This is the last length of the bending strip under a soft air finger, next to its clamp. Let x = 0 be the middle of the last gap between chambers and z = 0 the strip's top, where the chambers are bonded.

The end chamber's air slot is at x = -3.95 to -2.55, and it gets or passes its air through your part. At x = 3.25 you join the next length of strip, 18 mm wide and 5 mm deep, whose air groove is 3 × 3 mm. At mid-depth it has a tenon at y = -5.5, 3.5 × 2 mm and 2.5 mm long, and a mortise at y = 5.5, 3.7 × 2.2 mm and 2.6 mm deep. Two sockets in the walls above, 1.8 mm wide and 1.1 deep, are at x = 0, y = ±3.8.

The rigid clamp's face is at x = -7.25 and reaches down to z = -2.25, where its edge is rounded by 0.8 mm; below that, all stands at least 1.5 mm further back. As the finger curls, your end tips toward it by up to about 20°, about a line at x = -1.6, z = 2.5. It must not touch. Pressure is 72 kPa at most. Twenty a year.

The end next to the clamp decides the shape. Cut square at x = -6.15, it would run about 0.7 mm into the clamp's lower edge at full curl. I lean the end by 12°, which opens the gap to 2.2 mm at the bottom, and it only just clears that edge, by less than 0.1 mm. That is not enough: one degree more of tipping, or the scatter of a rubber casting, uses it up, and the end touches. The lean must grow to 16°, which leaves about 0.3 mm. Its lower corner swings past below the clamp.

The strip has to bend but not stretch, so it is silicone of 58 Shore A, cast in a two-part mould with a loose end piece, which forms the tenon and mortise and is drawn off lengthwise. The groove opens upward and needs no core.

That groove starts under the far side of the end chamber's slot, so the slot's full 1.4 mm opens into it. It is 5.5 mm wide here. That lowers the line about which the strip bends by about 0.1 mm and gives the air a slightly longer lever. The pegs, 1.6 mm across, leave no room for more. The jointed end has its own tenon and mortise, with 0.1 mm of play for glue.

The part in CadQuery (millimetres):

```python
"""End base."""

import math

import cadquery as cq

PITCH = 6.5
FINGER_W = 18
BASE_T, BASE_END = 5, 2.9
BASE_END_LEAN = 12  # the end next to the clamp is bevelled, to clear it at full curl
GAP = 0.3  # between two soft walls at rest
CHAMBER_L = PITCH - GAP
WALL_T = 2.4  # balloons at about 80 kPa
BASE_WAVE = 0.5  # the base's sides swell so much under each chamber
BASE_EDGE_R = 0.6
HOLLOW, HOLLOW_W = 0.3, 15  # of the gripping face across the width, to cradle round things
FLASH_T, FLASH_OUT, FLASH_Z = 0.6, 0.2, -0.5
CHANNEL_H = 3
CHANNEL_R = 1
END_CHANNEL_W = 5.5  # wider under the outer gaps: the base bends about a lower line there, and the air has a longer lever
TENON_L, TENON_W, TENON_T, TENON_Y = 2.5, 3.5, 2, 5.5  # two lock each joint of the base
PEG_D, PEG_H, PEG_Y = 1.6, 1, 3.8  # locate each pair of walls on the base
GLUE_PLAY = 0.1
LEAD_IN = 0.3
PEGS = [(0, j * PEG_Y) for j in (-1, 1)]


def channel(start, width):
    """The air groove, from x = start past the base's tip end."""
    return (
        cq.Workplane("YZ", origin=(start, 0, 0))
        .rect(width, 2 * CHANNEL_H)
        .extrude(PITCH - start)
        .edges("|X")
        .fillet(CHANNEL_R)
    )


def joint_face(side):
    """A base's joint toward the tip (side 1) or the root (-1), seen from outside: tenon on the right, mortise on the left."""
    return cq.Plane(origin=(side * PITCH / 2, 0, -BASE_T / 2), xDir=(0, side, 0), normal=(side, 0, 0))


def tenon(side):
    return (
        cq.Workplane(joint_face(side))
        .center(TENON_Y, 0)
        .slot2D(TENON_W, TENON_T)
        .extrude(TENON_L)
        .faces(cq.selectors.DirectionMinMaxSelector(cq.Vector(side, 0, 0)))
        .chamfer(LEAD_IN)
    )


def mortise(side):
    return (
        cq.Workplane(joint_face(side))
        .center(-TENON_Y, 0)
        .slot2D(TENON_W + 2 * GLUE_PLAY, TENON_T + 2 * GLUE_PLAY)
        .extrude(-TENON_L - GLUE_PLAY)
    )


def base(root_face, groove, sides):
    """The flexure under one gap; each jointed end, named in sides, has a tenon and a mortise."""
    half, land = FINGER_W / 2, HOLLOW_W / 2
    wave = [(k * PITCH / 2, BASE_WAVE * (k % 2 == 0) - half) for k in range(-2, 3)]
    part = (
        cq.Workplane("XY")
        .spline(wave, tangents=[(1, 0), (1, 0)])
        .lineTo(PITCH, 0)
        .lineTo(-PITCH, 0)
        .close()
        .extrude(-BASE_T)
        .mirror("XZ", union=True)
        .faces("<Z")
        .edges("%BSPLINE")
        .fillet(BASE_EDGE_R)
    )
    hollow = (
        cq.Workplane("YZ")
        .moveTo(land, -BASE_T)
        .threePointArc((0, HOLLOW - BASE_T), (-land, -BASE_T))
        .close()
        .extrude(PITCH, both=True)
    )
    flash = (
        cq.Workplane("YZ")
        .center(0, FLASH_Z)
        .slot2D(FINGER_W + 2 * FLASH_OUT, FLASH_T)
        .extrude(PITCH, both=True)
    )
    part = part.cut(hollow).union(flash)
    for face in (root_face, joint_face(1)):
        part = part.cut(cq.Workplane(face).rect(2 * FINGER_W, 2 * FINGER_W).extrude(2 * PITCH))
    pegs = (
        cq.Workplane("XY")
        .pushPoints(PEGS)
        .circle(PEG_D / 2)
        .extrude(PEG_H)
        .faces(">Z")
        .chamfer(LEAD_IN)
    )
    part = part.cut(groove).union(pegs)
    for side in sides:
        part = part.union(tenon(side)).cut(mortise(side))
    return part


END_CHANNEL = WALL_T - PITCH / 2 - CHAMBER_L / 2  # under the far side of an end chamber

lean = math.radians(BASE_END_LEAN)
end = cq.Plane(
    origin=(-PITCH / 2 - BASE_END, 0, 0),
    xDir=(0, 1, 0),
    normal=(-math.cos(lean), 0, -math.sin(lean)),
)

result = base(end, channel(END_CHANNEL, END_CHANNEL_W), sides=(1,))
```
